In the sloping front of a microscope's arm, just under the lamp head, is a 25 mm round opening through which the lamp lead can be reached, and it needs a removable lid, 3,000 a year. The opening lies in a milled flat 65 mm wide that ends at the lamp head, 68 mm up the slope from its datum line; the opening's centre is 34 mm up in the middle, and M3 threads lie 8 mm up in the middle and 26 mm up, 24 mm to either side. The lid bears no load, is taken off only for service, and gets wiped with 70% ethanol.

A lid for a flat seat can itself be flat, so this is 1 mm DC01 sheet, laser-cut and painted. It needs no bends and no tool of its own, and the paint keeps the steel from rusting under wet wiping.

The main part is 60 mm wide, which leaves at least 2 mm of the flat showing on either side. It overlaps the 25 mm opening by 17.5 mm at the sides and at the top. The upper edge is 64 mm up the slope, 4 mm short of the lamp head. Below the opening the sheet narrows to a tongue 36 mm wide, which holds the lowest screw.

Three screws define a plane, so the sheet lies on its seat without being bent. Their holes are 3.4 mm, which gives the M3 screws 0.2 mm of play all round for scatter in the tapped holes.

CAD program (OpenSCAD, mm):

```openscad
// Hatch.

$fn = 96;

eps = 0.01;

thickness = 1;
screw_d = 3.4;

HATCH_SCREWS = [[24, 26], [-24, 26], [0, 8]];

module outline() {
    polygon([
        [-18, 1], [18, 1], [18, 18], [30, 18],
        [30, 64], [-30, 64], [-30, 18], [-18, 18]
    ]);
}

// The cylinders that are cut from the piece as holes.
module holes(places, d, depth) {
    for (p = places)
        translate([p[0], p[1], -eps])
            cylinder(d = d, h = depth + 2 * eps);
}

difference() {
    linear_extrude(thickness) outline();
    holes(HATCH_SCREWS, screw_d, thickness);
}
```
